Above the upper contact of an outdoor fuse cutout sits a coil spring that presses the contact down. This part backs the spring and shelters it from rain.

- Datum: an M10 carriage bolt's axis, and the top of the clamped stack that the part lies on.
- The spring is centred 110 mm in front of the bolt. It is 32 mm outside, 26.4 inside, and fills the 22.5 mm below the datum face. It pushes up with 104 N, and 116 N as the contact snaps in.
- A 6 mm guide pin rises through the spring and tilts up to 5 degrees. Its 11 mm head must come to rest on this part.
- A 5 mm thick bracket lies on top, as far as 40 mm in front of the bolt.
- An arm and a hook bar, both 41 mm wide, lie 3 to 18 mm below the datum face. Neither may turn on the bolt.
- Porcelain begins 25.5 mm behind the bolt. Before it, from 19.5 mm behind the bolt, the 30 mm wide strap on top of the stack bends up.
- 30,000 a year.

The spring pushes 70 mm in front of the bracket's edge. A flat strip 46 mm wide and 2 mm thick would see 116 N x 70 mm / 31 mm³, about 265 MPa, which is more than S235 yields at. Folding the sides down 24 mm raises the modulus to about 590 mm³ and brings the stress to 14 MPa. So I stamp a channel from 2 mm sheet in a progressive die and hot-dip galvanise it.

The sides do two more jobs. They stand 42 mm apart inside, so they key the 41 mm arm and hook bar, and they end 0.5 mm above the spring's foot, which keeps most rain off it. The channel runs 128 mm forward, 2 mm past the spring.

A boss pressed 2 mm down from the roof centres the spring. Its 9 mm hole lets the 6 mm pin tilt but stops the 11 mm head. The bolt's hole is 11 mm square, and the lower corners are cut off at 10 mm.

The model, in build123d:

```python
"""Hood. The origin is on the bolt's axis, 8 mm below the datum face; x points forward and z up."""

from build123d import *

PAD_T = 10
UPPER_REACH = 61
SQUARE_HOLE = 11
TUBE_X = 171
BAR_T = 5
STRIP_T = 1.5
HOOD_T, HOOD_R, HOOD_W, HOOD_H, HOOD_FROM, HOOD_TO, HOOD_CORNER = 2, 2, 46, 24, -19, 128, 10
BOSS_D, BOSS_H, GUIDE_HOLE = 20, 2, 9  # the guide pin tilts in this hole as the contact bends down
CONTACT_X = TUBE_X - UPPER_REACH
HOOD_Z = PAD_T / 2 + 2 * STRIP_T + HOOD_T
DOWN = (Align.CENTER, Align.CENTER, Align.MAX)


def punched(strip, *bolts):
    """A bent strip with a square hole at each carriage bolt."""
    with BuildPart() as piece:
        add(strip)
        with Locations(*bolts):
            Box(SQUARE_HOLE, SQUARE_HOLE, 2 * BAR_T, mode=Mode.SUBTRACT)
    return piece.part


with BuildPart() as hood:
    with BuildSketch(Plane.YZ.offset(HOOD_FROM)), Locations((0, HOOD_Z - HOOD_H)):
        RectangleRounded(HOOD_W, 2 * HOOD_H, HOOD_R + HOOD_T)
        offset(amount=-HOOD_T, mode=Mode.SUBTRACT)
    extrude(amount=HOOD_TO - HOOD_FROM)
    split(bisect_by=Plane.XY.offset(HOOD_Z - HOOD_H))
    chamfer(hood.edges().filter_by(Axis.Y).group_by(Axis.Z)[0], HOOD_CORNER)
    for z, mode in ((HOOD_Z - HOOD_T, Mode.ADD), (HOOD_Z, Mode.SUBTRACT)):  # the spring's boss
        with Locations((CONTACT_X, 0, z)):
            Cone(BOSS_D / 2, BOSS_D / 2 + BOSS_H, BOSS_H, align=DOWN, mode=mode)
    with Locations((CONTACT_X, 0, HOOD_Z)):
        Hole(GUIDE_HOLE / 2)

result = punched(hood.part, Pos(Z=HOOD_Z))
```
